- Holds a sliding leg at one of five lengths under a seated person, and lets go when a thumb presses it. Sizes are from its pivot axis; "ahead" is toward the leg.
- Pivot: a 3 mm hardened pin through 3.2 mm holes in the strut on both sides.
- Leg: its rear face is 5.45 mm ahead. Notches 2.55 mm deep and 10 mm apart; the engaged one spans 9.75 to 13.85 mm above the pivot at its floor, and its lower flank rises 31° toward the mouth, and its upper one 24°. The leg is die-cast, so the notches widen by 1.5° each way from the middle of its width.
- Window in the strut: 16 mm wide, from 15.8 mm above to 20 mm below.
- A shelf 4.1 mm ahead, from 7 mm below the pivot downward, can end the swing.
- Thumb button: a 7.05 mm shank pressed in 12 mm below the pivot, where a spring pushes back with 3 to 8 N.
- The leg pushes upward with up to 750 N. It must not work loose.
- 2,000 a year, in dust.

A spring of 3 N cannot hold 750 N, so the load itself must keep the tooth in. I give the tooth the notch's 31° underside. The force square to that face then passes about 0.2 mm from the pivot, and friction on the face holds against so small a moment. The force is 750 / cos 31° = 875 N. On the whole flank, about 42 mm², that is 21 MPa, but only if both faces are flat. Draft slopes the tooth's underside and the notch's flank away from the middle, by 7.8 × tan 1.5° = 0.2 mm each. As cast they would gape 0.4 mm at the sides and meet on a ridge, which flattens to a strip 2 mm wide. Some 5 mm of the tooth's root would then carry everything, at 875 × 1.5 / (5 × 2.9² / 6) = 190 MPa, and A380 yields at about 160 MPa.

So the underside is cast with 0.5 mm to spare, and milled flat across with a stock 60° dovetail cutter, tilted by 1° to suit. I ask the leg's designer for a flat lower flank in all five notches too: 0.5 mm to spare, milled at the heights above. A dovetail cutter that fits in there would have a neck of 1 mm, so that takes a disc cutter 1 mm thick, tilted 31°. It may run 0.5 mm into the notch's floor, which keeps its rounded corner clear of the tooth's point. The dovetail cutter also leaves a 0.2 mm radius at the tooth's root, 0.2 mm further back so that it clears the notch's lip. The root then carries 875 × 1.8 / (15.6 × 2.9² / 6) = 72 MPa. At the surface of so small a radius that rises about 2.3 times, to 165 MPa, so a trace of metal there yields at the first sitting. Later sittings swing it by 83 MPa about a mean of 83. A380 bears about 140 MPa fully reversed and breaks at 320, so about such a mean it bears 140 × (1 - 83 / 320) = 104 MPa.

It is a rocker: tooth above the pivot, button below. Pressing swings it 16°, until the lower end lands on the shelf; the tooth then clears the leg by 0.7 mm. On the way out the tooth's point climbs more steeply than the flank, so it does not jam.

The side view is constant over 15.6 mm of width, which suits die-casting in A380, parted in the middle with 1.5° of draft. The pivot hole is drilled and reamed to 2.98 mm to grip the pin, which turns in the strut. The button's 7 mm seat is drilled and reamed too, since a drill alone can cut 0.05 mm oversize, which is the whole press fit.

The model, in CadQuery:

```python
"""Latch."""

import math
import cadquery as cq

CAST_DRAFT = 1.5
LEAD = 0.4
REAMED = 0.02
FAR = 500
LATCH_AT, LATCH_PIN_D, LATCH_X, LATCH_SWING = (-34.7, -215), 3, 7.8, 16
LATCH_TOP, LATCH_END, LATCH_FACE, LATCH_KNEE = 15.6, -19.2, -3.8, -1
TOOTH = [(5.3, 11.4), (7.8, 9.9), (7.8, 13.6)]  # hooked, so that its load passes through the pivot
FLANK_STOCK, FLANK_BACK, FLANK_R = 0.5, 0.2, 0.2  # left under the tooth for milling; how far behind its root the cutter goes, and the radius it leaves there
SHELF_Y = -30.6
BUTTON_Z = -12
BUTTON_SEAT_D = 7


def sin(angle):
    return math.sin(math.radians(angle))


def cos(angle):
    return math.cos(math.radians(angle))


LATCH_HEEL = (SHELF_Y - LATCH_AT[0] + LATCH_END * sin(LATCH_SWING)) / cos(LATCH_SWING)


def led_in(d, inside, face):
    """A cross hole from inside out through the face at x = face, with a lead-in there."""
    half = [(inside, 0), (inside, d / 2), (face - LEAD, d / 2), (face, d / 2 + LEAD), (face + 3, d / 2 + LEAD), (face + 3, 0)]
    return cq.Workplane("XY").polyline(half).close().revolve(360, (0, 0, 0), (1, 0, 0))


def make_latch_casting():
    side = [(LATCH_FACE, LATCH_END), (LATCH_HEEL, LATCH_END), (3.1, -3), (4.9, TOOTH[0][1] / 2), *[(y, z - FLANK_STOCK) for y, z in TOOTH[:2]], TOOTH[2], (4.8, LATCH_TOP - 1), (0.2, LATCH_TOP - 0.1), (LATCH_FACE, LATCH_KNEE)]
    sketch = (
        cq.Sketch()
        .face(cq.Wire.makePolygon([cq.Vector(y, z, 0) for y, z in side], close=True))
        .vertices("<X and <Y").fillet(0.6).reset()
        .vertices(">Y").fillet(0.6).reset()
        .vertices(cq.selectors.NearestToPointSelector((LATCH_FACE, LATCH_KNEE, 0))).fillet(8).reset()
    )
    middle = sketch.faces().val().outerWire()
    # the draft narrows the outline from the middle to each side, with its corners kept sharp
    end = middle.offset2D(-LATCH_X * math.tan(math.radians(CAST_DRAFT)), "intersection")[0]
    half = cq.Solid.makeLoft([middle, end.moved(cq.Location(cq.Vector(0, 0, LATCH_X)))])
    return cq.Workplane(obj=half.moved(cq.Location(cq.Plane.named("YZ")))).mirror("YZ", union=True)


def milled_flank():
    """What the cutter takes from under the tooth, so that it bears across its whole width."""
    (root, high), (tip, low) = TOOTH[:2]
    slope, back = (low - high) / (tip - root), root - FLANK_BACK
    return (
        cq.Workplane("YZ", origin=(-LATCH_X - 1, 0, 0))
        .polyline([(back, high - FLANK_BACK * slope), (back, high / 2), (tip + 2, high / 2), (tip + 2, low + 2 * slope)])
        .close()
        .extrude(2 * (LATCH_X + 1))
        .edges(">Z")
        .fillet(FLANK_R)
    )


button_seat = cq.Workplane("XZ").center(0, BUTTON_Z).circle(BUTTON_SEAT_D / 2).extrude(10, both=True)

result = (
    make_latch_casting()
    .cut(milled_flank())
    .cut(led_in(LATCH_PIN_D - REAMED, -FAR, LATCH_X))
    .cut(button_seat)
)
```
